- Keeps the light of neighbouring lamps apart under a dark, translucent panel, and stops five push buttons after 0.8 mm of travel.
- Datum: centre of the main button; z = 0 on the supporting cover; y forward, mm.
- The cover has an opening of radius 68, cut off at y 54. The panel presses down at z 2, in four places at radii 56 to 66.
- Button flanges rest at z 2.8. Their stems are 4.1 across at (0, 0) and 3.1 at x ±11.85 and ±35.55, y -51.
- Lamps below, on a board whose top is at z -8.4: (±11, 0); x ±6 and ±18 at y 34; seven at 6 pitch along y 42. Four digits at x ±9 and ±18.5, y -33.
- A normal press is 5 N. Indoors, dry.
- 600,000 a year.

Light must pass only where a lamp stands, so this is an opaque black ABS plate with a window for each. The flanges rest at 2.8 mm and travel 0.8 mm, which sets the plate at 2 mm thick.

The windows leave walls between neighbours: 5 mm between the square lamps, 2.8 mm between the small round ones and 2.5 mm between paired digits. Holes of 4.3 and 3.3 mm pass the stems with 0.1 mm all round.

A flat plate wouldn't keep the lamps apart. They sit on a board 8.4 mm below it, and a small round lamp would shine slantwise through the next window, 6 mm away. So the plate has walls on its underside, down to z -8, which is 0.4 mm above the board: midway between neighbours, and close round the rows at y 34 and 42 and each pair of digits. They are 1 mm thick, and 1.5 mm between paired digits.

The plate overlaps the cover's opening by 3.5 to 4 mm. A 1.5 mm rim drops into the opening with 0.2 mm of play and centres it. The panel holds it down, so it needs no screws. Everything draws in one direction, and the sprue sits near the middle for even filling.

The main button's stop needs a prop. The plate spans 136 mm, and 5 N on the flange would bend it by about 0.6 mm, more with the windows. That stop would be soft, and a hard press would end on the switch. So four posts stand under the flange, 3 mm across at (±12, ±13). They reach down to z -8.3, and the plate gives only 0.1 mm before the board props it. The board's designer is asked to keep the board bare under the posts and the walls.

CAD program (build123d, mm):

```python
"""Display mask. z is 77 higher here than in the brief: the supporting cover's top is at COVER_TOP."""

import math
from build123d import *

SIDES = (1, -1)  # right, left
WALL = 2
DRAFT = 0.6
COVER_LOW = 74.7
COVER_TOP = 77
BAR_REAR = 60
BOARD_TOP = 68.6  # the lamps and the switches stand on it
KEY_PITCH = 23.7
KEY_Y = -51
KEYS = [((k - 1.5) * KEY_PITCH, KEY_Y) for k in range(4)]
BUTTON_LAMPS, STATUS_LAMPS = [(s * 11, 0) for s in SIDES], [(x, 34) for x in (-18, -6, 6, 18)]
DIGITS, DAY_LAMPS = [(x, -33) for x in (-18.5, -9, 9, 18.5)], [(6 * k, 42) for k in range(-3, 4)]  # the clock and the weekdays, dark when it is off


def outline(*corners):
    """A sketch through corners (x, y) or (x, y, radius)."""
    face = Face(Wire.make_polygon([c[:2] for c in corners]))
    for x, y, radius in (c for c in corners if len(c) > 2 and c[2]):
        face = face.fillet_2d(radius, [min(face.vertices(), key=lambda v: math.hypot(v.X - x, v.Y - y))])
    return face if face.normal_at().Z > 0 else -face


def box(x0, x1, y0, y1, r=0):
    return outline((x0, y0, r), (x1, y0, r), (x1, y1, r), (x0, y1, r))


def rect(w, h, at=(0, 0), r=0):
    return box(at[0] - w / 2, at[0] + w / 2, at[1] - h / 2, at[1] + h / 2, r)


def disc(r, at=(0, 0)):
    return Face(Wire.make_circle(r, Plane((*at, 0))))


def prism(sketch, z0, z1, draft=None):
    """The sketch extruded from z0, where it has its size, to z1. Walls over 3 mm lean in by the usual draft."""
    draft = (DRAFT if abs(z1 - z0) > 3.001 else 0) if draft is None else draft
    solid = Solid.extrude(sketch.face().moved(Pos(0, 0, z0)), (0, 0, z1 - z0))
    walls = [f for f in solid.faces() if abs(f.normal_at().Z) < 0.01]
    return solid.draft(walls, Plane((0, 0, z0), z_dir=(0, 0, z1 - z0)), draft) if draft else solid


def pad(z0, z1, *sketches, draft=None, mode=Mode.ADD):
    add([prism(face, z0, z1, draft) for sketch in sketches for face in sketch.faces()], mode=mode)


def pocket(z0, z1, *sketches, draft=None):
    pad(z0, z1, *sketches, draft=draft, mode=Mode.SUBTRACT)


def pierce(z0, z1, *sketches):
    pocket(z0, z1, *sketches, draft=0)


def holes(z0, z1, d, places, draft=0):
    pocket(z0, z1, *(disc(d / 2, p) for p in places), draft=draft)


top = COVER_TOP + WALL
with BuildPart() as mask:
    pad(COVER_TOP, top, disc(72) & box(-80, 80, -80, BAR_REAR - 2.5))
    pad(COVER_TOP, COVER_LOW + 0.2, (disc(67.8) & box(-70, 70, -70, 53.8)) - (disc(66.3) & box(-70, 70, -70, 52.3)))
    holes(COVER_TOP, top, 4.3, [(0, 0)])
    holes(COVER_TOP, top, 3.3, KEYS)
    # walls between the lamps: blocks round the rows and the pairs of digits, hollowed to a cell for each
    pad(COVER_TOP, BOARD_TOP + 0.4, rect(49, 10, (0, 34)), rect(43, 8, (0, 42)), *(rect(19.5, 13.5, (s * 13.75, -33)) for s in SIDES))
    pocket(COVER_TOP, BOARD_TOP + 0.4, *(rect(11, 8, p) for p in STATUS_LAMPS), *(rect(5, 6, p) for p in DAY_LAMPS), *(rect(8, 11.5, p) for p in DIGITS), draft=-DRAFT)
    # posts that prop the main button's stop on the board
    pad(COVER_TOP, BOARD_TOP + 0.1, *(disc(1.5, (s * 12, y)) for s in SIDES for y in (-13, 13)))
    # windows of the lamps and the clock
    pierce(COVER_TOP, top, *(rect(7, 7, p, 1.5) for p in STATUS_LAMPS), *(disc(3, p) for p in BUTTON_LAMPS), *(disc(1.6, p) for p in DAY_LAMPS), *(rect(7, 10.5, p, 1) for p in DIGITS))

result = mask.part
```
